- Front of a small cage on a launcher head. It carries a look-down camera and an aiming laser.
- Datum: middle of the outer surface; x across, y up the face, z outward. The face looks 24 degrees below the launcher's bore.
- Side plates: inner faces at x = ±27.5, M3 screws from outside at y = ±20, z = -5.5.
- Camera: 30 x 22 mm body behind the face, lens barrel 14 mm, centre at y = 4, M3 screws at x = ±11.
- A 50 mm shade sits on the front under the same screws. It has a 7 mm window in line with the laser.
- Laser: 6 mm across, 18 mm long, parallel to the bore, crossing the plane z = 4 at y = -13. While its glue sets it is aimed at the point where the balls strike; they leave at 25 m/s, 41.5 mm below it.
- Stray balls carry up to 1 J.
- Required: two a year.

The laser has to point 24 degrees away from the face that holds it. A sloping bore, a flat face and side threads in one small part are awkward to machine, so I print it in PA12.

The face is 55 x 54 mm and 3 mm thick. Behind it a 10 mm boss holds the laser at its angle. The bore is 6.7 mm, drilled out after printing, and its 0.7 mm of play is for setting the spot before the glue cures. A close bore of 6.1 mm would be too little: over the 12 mm that guide the laser it gives 0.5 degrees, and less if the print comes out tight. At 5 m a ball has fallen 9.81 x 0.2² / 2 = 0.20 m and the laser starts 0.04 m above it, so the spot must come down 0.24 m, or 2.7 degrees; at no range is it under 2 degrees. The 6.7 mm bore gives about 3 degrees, leaves 1.65 mm of wall in the boss, and needs a glue that fills the gap.

Printed threads strip, so four lugs, 11 mm deep, take threaded inserts from the sides. They stand at the edges and leave the middle free for the camera, whose barrel passes a 15 mm hole.

At the top a roof 32 mm wide runs back 16 mm over the camera and ends in a hollow cap with two vent slots.

The model, in build123d:

```python
"""Cage face."""

import math
from build123d import *

CLEAR = {2.5: 2.9, 3: 3.4, 4: 4.5, 5: 5.5, 6: 6.6, 8: 9}
THIN = 2
LASER_PLAY = 0.7  # room to aim the laser while its glue cures; the bore is drilled out after printing
INSERT_D = 4
CAGE_W = 55
FACE_LEAN = 24
FACE_H = 54
FACE_T = 3
FACE_LUG = (20, 5.5)
HOOD_FLOOR = 4
HOOD_LENS = (4, 15)
HOOD_LASER = (-13, 6)
HOOD_SCREW = 11
LASER_L, LASER_BOSS_D, CAGE_BOX = 18, 10, (32, 15, 16, 16)
UP = (0, 0, 1)
RIGHT = (1, 0, 0)
BACK = (0, 1, 0)
BASED = (Align.CENTER, Align.CENTER, Align.MIN)
BOTH = (-1, 1)


def polar(r, angle):
    return r * math.cos(math.radians(angle)), r * math.sin(math.radians(angle))


def bolt_circle(pcd, count, start=0.0, at=(0, 0)):
    return [(at[0] + x, at[1] + y) for x, y in (polar(pcd / 2, start + 360 * k / count) for k in range(count))]


def pair(at, half, angle=0):
    return bolt_circle(2 * half, 2, angle, at)


def facing(at, way, x=None):
    """A place whose z points along way."""
    return Location(Plane(at, x or (BACK if abs(way[0]) > 0.9999 else RIGHT if abs(way[0]) < 1e-6 else Vector(UP).cross(Vector(way))), way))


def bores(points, way, d, depth):
    """Flat-ended holes that enter at the points from the side way."""
    with Locations(*[facing(p, way) for p in points]):
        Cylinder(d / 2, depth, align=(Align.CENTER, Align.CENTER, Align.MAX), mode=Mode.SUBTRACT)


def raised(points, z):
    return [(x, y, z) for x, y in points]


def brick(x, y, z, mode=Mode.ADD):
    with Locations((min(x), min(y), min(z))):
        Box(abs(x[1] - x[0]), abs(y[1] - y[0]), abs(z[1] - z[0]), align=Align.MIN, mode=mode)


LASER_PLACE = facing((0, HOOD_LASER[0], HOOD_FLOOR), (0, *polar(1, 90 - FACE_LEAN)))  # in the cage face, parallel to the bore

half = CAGE_W / 2
with BuildPart() as face:
    brick((-half, half), (-FACE_H / 2, FACE_H / 2), (-FACE_T, 0))
    for s in BOTH:
        for t in BOTH:
            brick((s * half, s * (half - 8)), (t * FACE_LUG[0] - 5, t * FACE_LUG[0] + 5), (-2 * FACE_LUG[1], 0))
        bores([(s * half, t * FACE_LUG[0], -FACE_LUG[1]) for t in BOTH], (s, 0, 0), INSERT_D, 8)
    bores([(0, HOOD_LENS[0], 0)], UP, HOOD_LENS[1], FACE_T)
    with Locations(LASER_PLACE * Pos(0, 0, -LASER_L)):
        Cylinder(LASER_BOSS_D / 2, LASER_L, align=BASED)
    brick((-half, half), (-FACE_H, FACE_H), (0, LASER_L), Mode.SUBTRACT)
    with Locations(LASER_PLACE):
        Cylinder((HOOD_LASER[1] + LASER_PLAY) / 2, 3 * LASER_L, mode=Mode.SUBTRACT)
    w, h, d, back = CAGE_BOX  # a roof over the camera, with a vented cap
    brick((-w / 2, w / 2), (FACE_H / 2 - THIN, FACE_H / 2), (-back, 0))
    brick((-w / 2, w / 2), (FACE_H / 2 - THIN, FACE_H / 2 + h), (-back - d, -back))
    brick((THIN - w / 2, w / 2 - THIN), (FACE_H / 2 - THIN, FACE_H / 2 + h - THIN), (-back - d, -back - THIN), Mode.SUBTRACT)
    with BuildSketch(Plane.XY.offset(-back)):
        with Locations(*[(0, FACE_H / 2 + k * h / 3) for k in (1, 2)]):
            SlotOverall(w - 12, 2.5)
    extrude(amount=-THIN, mode=Mode.SUBTRACT)
    bores(raised(pair((0, HOOD_LENS[0]), HOOD_SCREW), 0), UP, CLEAR[3], FACE_T)

result = face.part
```
